- Drives a lathe spindle from a motor, drives the spindle's encoder, and carries the adapter of the chuck cylinder.
- Datum: the spindle's shoulder. From it runs an 85 mm seat with two opposite keys, 12 x 8 x 63 mm.
- Lock nut: 105 mm outside, 24 mm wide, from 83 mm. The spindle's 80 mm end reaches 110 mm.
- Motor belt: 8M, 72 teeth here, room from 22 to 107 mm; guided by the motor's pulley.
- Encoder belt: 5M, 9 mm wide, 72 teeth, running 4 to 14 mm from the datum; not guided elsewhere.
- Adapter: on the end at 107 mm, pilot 120 mm, six M10 on 146 mm.
- 70 N m, 4,000 rpm; dry belt room.
- Yearly need: 300.

Three jobs on one axis call for one piece, turned from C45 with rim, pilot and bore in one chucking. At 4,000 rpm the 182 mm rim runs at 38 m/s, so it is balanced; six M6 holes between the adapter's threads take balancing screws.

The rim fills the 85 mm given. Three grooves, 4 mm wide, let out the air that the belt traps. The teeth are milled gap by gap.

The small hub carries the encoder's teeth between two flanges of 124 mm, because nothing else guides that belt.

The lock nut disappears in the 120 mm pilot bore, which is 24 mm deep, so it ends flush under the adapter. The spindle's end stands 3 mm further out. So the adapter's spigot must be a ring round the nut, in the 7.5 mm between 105 and 120 mm, and its bore, over 105 mm, must run on 5 mm behind the adapter's seating face to clear the spindle too. A ring-shaped recess, 20 mm deep, takes 1.3 kg out of the inner side.

The torque gives 70 / 0.0425 = 1.65 kN at the bore, or 0.8 kN for each key, a light load.

The model, in CadQuery:

```python
"""Pulley. 8M timing pulley with air grooves. Its flanged hub drives the encoder's timing belt, and its end carries the chuck cylinder's adapter.

z runs from the face of the spindle's nose; the datum, the spindle's shoulder, lies at z = 430.
"""

import math
import cadquery as cq

PITCH = {5: 0.8, 6: 1, 8: 1.25, 10: 1.5, 12: 1.75, 16: 2, 20: 2.5}
CORE = {5: 4.2, 6: 5, 8: 6.8, 10: 8.5, 12: 10.2, 16: 14, 20: 17.5}
QUENCH_CORNER = 0.5  # radius in keyways, and in the grooves and steps of hardened pieces
PULLEY_SEAT, PULLEY_Z, PULLEY_TEETH, BELT_PITCH, PULLEY_ROWS = 85, (452, 537), 72, 8, 4  # 8M timing pulley
PULLEY_HUB, PULLEY_NUT, PULLEY_RECESS, BELT_GROOVE = 430, 513, (126, 162, 20), (5.2, 3.4)
PULLEY_KEY = (12, 8, 63)
TRACK_TEETH, TRACK_PITCH, TRACK_GROOVE, TRACK_Z, TRACK_FLANGE = 72, 5, (3.2, 2.2), (434, 444), 124  # 5M, for the encoder's 9 mm belt
ADAPTER_PILOT, ADAPTER_CIRCLE = 120, 146  # seat of the chuck cylinder's adapter


def turned(points):
    """A profile of radius and z, revolved about z."""
    return cq.Workplane("XZ").polyline(points).close().revolve(360, (0, 0, 0), (0, 1, 0))


def groove(inner, outer, z0, z1):
    return cq.Workplane("XY", origin=(0, 0, z0)).circle(outer / 2).circle(inner / 2).extrude(z1 - z0)


def tapped(start, d, depth):
    """Six blind threads down from the pulley's end, with the core hole and the drill's point below them."""
    r, end = CORE[d] / 2, depth + 2 * PITCH[d]
    tool = turned([(0, 0), (d / 2, 0), (d / 2, -depth), (r, -depth), (r, -end), (0, -end - 0.6 * r)]).val()
    return (
        cq.Workplane("XY", origin=(0, 0, PULLEY_Z[1]))
        .polarArray(ADAPTER_CIRCLE / 2, start, 360, 6)
        .eachpoint(lambda loc: tool.moved(loc), True)
    )


def belt_teeth(d, count, gap, span):
    """The round-bottomed gaps (width, depth) of a timing pulley."""
    return (
        cq.Workplane("XY", origin=(0, 0, span[0]))
        .polarArray(d / 2, 0, 360, count)
        .slot2D(2 * gap[1], gap[0])
        .extrude(span[1] - span[0])
    )


PULLEY_D, PULLEY_BORE, PULLEY_ROW = BELT_PITCH * PULLEY_TEETH / math.pi - 1.37, PULLEY_SEAT + 0.02, (PULLEY_Z[1] - PULLEY_Z[0]) / PULLEY_ROWS
TRACK_D = TRACK_PITCH * TRACK_TEETH / math.pi - 1.14
PULLEY_OUTSIDE = [
    (TRACK_FLANGE / 2, PULLEY_HUB),
    (TRACK_FLANGE / 2, PULLEY_Z[0]),
    (PULLEY_D / 2, PULLEY_Z[0]),
    (PULLEY_D / 2, PULLEY_Z[1]),
]
PULLEY_INSIDE = [
    (PULLEY_BORE / 2, PULLEY_HUB),
    (PULLEY_BORE / 2, PULLEY_NUT),
    (ADAPTER_PILOT / 2, PULLEY_NUT),
    (ADAPTER_PILOT / 2, PULLEY_Z[1] - 1),
    (ADAPTER_PILOT / 2 + 1, PULLEY_Z[1]),
]
PULLEY_HUB_GROOVES = [(TRACK_D, TRACK_FLANGE, TRACK_Z[0] - 2, TRACK_Z[1] + 2), (112, TRACK_FLANGE, PULLEY_Z[0] - 4, PULLEY_Z[0])]
TRACK_RELIEFS = [(108, TRACK_FLANGE, z, z + 2) for z in (TRACK_Z[0] - 2, TRACK_Z[1])]
PULLEY_AIR_GROOVES = [(PULLEY_D - 9, PULLEY_D + 1, PULLEY_Z[0] + PULLEY_ROW * k - 2, PULLEY_Z[0] + PULLEY_ROW * k + 2) for k in range(1, PULLEY_ROWS)]
PULLEY_BELTS = [(PULLEY_D, PULLEY_TEETH, BELT_GROOVE, PULLEY_Z), (TRACK_D, TRACK_TEETH, TRACK_GROOVE, TRACK_Z)]
PULLEY_KEYWAY = (PULLEY_KEY[0] + 0.02, PULLEY_SEAT / 2 + 3.3, PULLEY_HUB, PULLEY_NUT)  # DIN 6885, 12 JS9
PULLEY_THREADS = [(0, 10, 18), (30, 6, 12)]  # for the adapter, and for balancing screws

inner, outer, depth = PULLEY_RECESS
pulley = turned(PULLEY_OUTSIDE + PULLEY_INSIDE[::-1])
for size in PULLEY_HUB_GROOVES + TRACK_RELIEFS + PULLEY_AIR_GROOVES:
    pulley = pulley.cut(groove(*size))
for teeth in PULLEY_BELTS:
    pulley = pulley.cut(belt_teeth(*teeth))
pulley = pulley.cut(groove(inner, outer, PULLEY_Z[0], PULLEY_Z[0] + depth))
for threads in PULLEY_THREADS:
    pulley = pulley.cut(tapped(*threads))

# two opposite keyways, cut as one bar across the bore
width, radius, z0, z1 = PULLEY_KEYWAY
keyways = (
    cq.Workplane("XY", origin=(0, 0, z0))
    .box(2 * radius, width, z1 - z0, centered=(True, True, False))
    .edges("|Z")
    .fillet(QUENCH_CORNER)
)

result = pulley.cut(keyways)
```
